A small battery cover on a robot's connector box must keep dust and splashes out, and is opened whenever the cells are changed. We need the seal between cover and box.

- Cover: flat, 62 x 106 mm, corner radius 7 mm.
- Opening behind it: 42 x 70 mm, corner radius 7 mm, on the same centre. The battery holder passes through, so the opening must stay clear.
- Two M4 screws lie on the long centre line, 44 mm either side of the centre. Each passes a metal spacer 8 mm across and 2 mm high, which fixes the gap between the faces.
- The spacers must stay in the seal when the cover is off, and the seal must not need a torque wrench.
- 400 pieces a year.

The spacers fix the gap at 2 mm, so the squeeze depends only on the thickness I start with. Soft foam 3 mm thick is pressed down by a third, however hard the screws are tightened.

The frame follows the cover outside and the opening inside. That gives a 10 mm band along the sides and 18 mm at the ends, where the screws pass. The spacer holes are 7.7 mm, 0.3 mm under the spacers, so the foam grips them and they don't drop out when the cover comes off. About 5 mm of foam remains on either side of each hole.

The piece is flat and soft, so a simple steel-rule die cuts outline, window and holes in one stroke, and costs little enough for this quantity.

The part in CadQuery (millimetres):

```python
"""Hatch gasket."""

import cadquery as cq

BOX_R = 7
SNUG = 0.3
FOAM, SPACER = 3, (4.3, 8, 2)  # the foam's thickness; the spacer's bore, outside diameter and height
HATCH = (62, 106)
HATCH_WINDOW = (42, 70)
HATCH_SCREWS = [(0, -44), (0, 44)]


def rounded_sheet(size, thickness):
    return cq.Workplane("XY").rect(*size).extrude(thickness).edges("|Z").fillet(BOX_R)


HATCH_FRAME = HATCH, HATCH_WINDOW, HATCH_SCREWS


def foam_frame(outside, window, screws):
    holes = cq.Workplane("XY").pushPoints(screws).circle((SPACER[1] - SNUG) / 2).extrude(FOAM)
    return rounded_sheet(outside, FOAM).cut(rounded_sheet(window, FOAM)).cut(holes)


result = foam_frame(*HATCH_FRAME)
```
